We need the link between a gear motor's shaft and a toy-size drive wheel, with no lash, since the car steers by small wheel movements.

Measure from the gearbox's outer face. The plastic shaft stands out 9 mm. It is 5.4 mm across with two flats 3.7 mm apart, and its end has a pilot hole for a 2.2 mm tapping screw. The wheel's hexagonal pocket opens at 13.5 mm and ends at 18.5 mm. It is 12 mm across flats at its floor and widens by 0.5 degrees a side toward the gearbox. The screw comes through the wheel along the axis and pulls everything toward the shaft.

Torque reaches 0.08 N m at stall. A hand may push the tyre sideways with 10 N at 33 mm radius. Don't rub on the gearbox. 4,000 a year.

No lash on two moulded neighbours means wedging, so both fits taper and the screw supplies the force. ABS, injection moulded, gives tapers at no extra cost.

The part is 17.5 mm long and starts 1 mm off the gearbox. Its socket takes 8 mm of shaft. It is free at the mouth and 0.1 mm tight at the floor, with only 0.5 degrees of draft. The hexagon has the pocket's own taper and is 0.06 mm oversize.

A solid hexagon would sink as it cools. A ring-shaped groove therefore cores it out round the screw's tube, which leaves walls of about 1.3 to 1.6 mm, and up to 2.5 mm at the corners. The floor between groove and socket is 1.6 mm.

Torque crosses that floor at about 4.3 mm radius: 80 / (2π x 4.3² x 1.6) = 0.4 MPa. The side push of 330 N mm loads the same circle with up to 330 / (π x 4.3²) = 5.7 N/mm, which is 3.6 MPa of shear. The hexagon's wall stands about 1 mm farther out, so the push also bends the floor, by at most about 6 x 5.7 x 1 / 1.6² = 13 MPa. ABS yields at about 40 MPa, so the floor holds. The mould parts at the hexagon's foot.

The model, in build123d:

```python
"""Wheel coupler. Pressed on the TT motor's shaft with its two flats. Its hexagon has the taper of the rim's pocket, and the wheel's screw draws it tight.
z = 0 is the socket's mouth, 1 mm off the gearbox's outer face, and z runs toward the wheel."""

import math
from build123d import *

UP = (Align.CENTER, Align.CENTER, Align.MIN)
DRAFT = 1
ROOT_R = 0.6  # inside corners of mouldings
TYRE_W = 27
TRACK = 135
HUB_FLOOR = 11.5
HEX_AF = 12  # the 12 mm wheel hexagon of model cars
WHEEL_HOLE = 2.6
COUPLER_D, COUPLER_WALL, COUPLER_SOCKET = 8.6, 1.6, 8
SHAFT_GRIP, HEX_GRIP = 0.1, 0.06  # the coupler is so much tight on the shaft's end, and in the rim
BOX_T = 18.8
SHAFT_D, SHAFT_FLATS, SHAFT_OUT = 5.4, 3.7, 9
MOTOR_Y = 28.2  # inner face from the car's middle
WHEEL_IN = (TRACK - TYRE_W) / 2 - MOTOR_Y
COUPLER_START = BOX_T + SHAFT_OUT - COUPLER_SOCKET
COUPLER_L = WHEEL_IN + HUB_FLOOR - COUPLER_START


def two_flats(z, play=0.0):
    with BuildSketch(Plane.XY.offset(z)) as section:
        Circle((SHAFT_D + play) / 2)
        Rectangle(SHAFT_FLATS + play, 2 * SHAFT_D, mode=Mode.INTERSECT)
    return section.sketch


floor, hexagon = COUPLER_SOCKET + COUPLER_WALL, COUPLER_L - COUPLER_SOCKET
with BuildPart() as coupler:
    with BuildSketch(Plane.XY.offset(COUPLER_SOCKET)):
        Circle(COUPLER_D / 2)
    extrude(amount=-COUPLER_SOCKET, taper=DRAFT)
    with BuildSketch(Plane.XY.offset(COUPLER_SOCKET)):
        RegularPolygon((HEX_AF + HEX_GRIP) / 2 + hexagon * math.tan(math.radians(DRAFT / 2)), 6, major_radius=False)
    extrude(amount=hexagon, taper=DRAFT / 2)
    chamfer(coupler.faces().sort_by(Axis.Z)[-1].edges(), 0.4)
    fillet(coupler.edges().filter_by(GeomType.CIRCLE).sort_by(Axis.Z)[-1], ROOT_R)
    with BuildSketch(Plane.XZ) as groove:  # cored out round the screw's tube
        inner, outer = WHEEL_HOLE / 2 + COUPLER_WALL - 0.2, HEX_AF / 2 - COUPLER_WALL + 0.2
        Polygon((inner + 0.1, floor), (outer - 0.1, floor), (outer, COUPLER_L), (inner, COUPLER_L), align=None)
        fillet(groove.vertices().group_by(Axis.Y)[0], ROOT_R)
    revolve(axis=Axis.Z, mode=Mode.SUBTRACT)
    extrude(two_flats(COUPLER_SOCKET, -SHAFT_GRIP), amount=-COUPLER_SOCKET, taper=-DRAFT / 2, mode=Mode.SUBTRACT)  # the least draft, so that the shaft wedges
    chamfer(coupler.faces().sort_by(Axis.Z)[0].inner_wires()[0].edges(), 0.3)
    Cone(WHEEL_HOLE / 2 - 0.2, WHEEL_HOLE / 2 + 0.1, COUPLER_L, align=UP, mode=Mode.SUBTRACT)

result = coupler.part
```
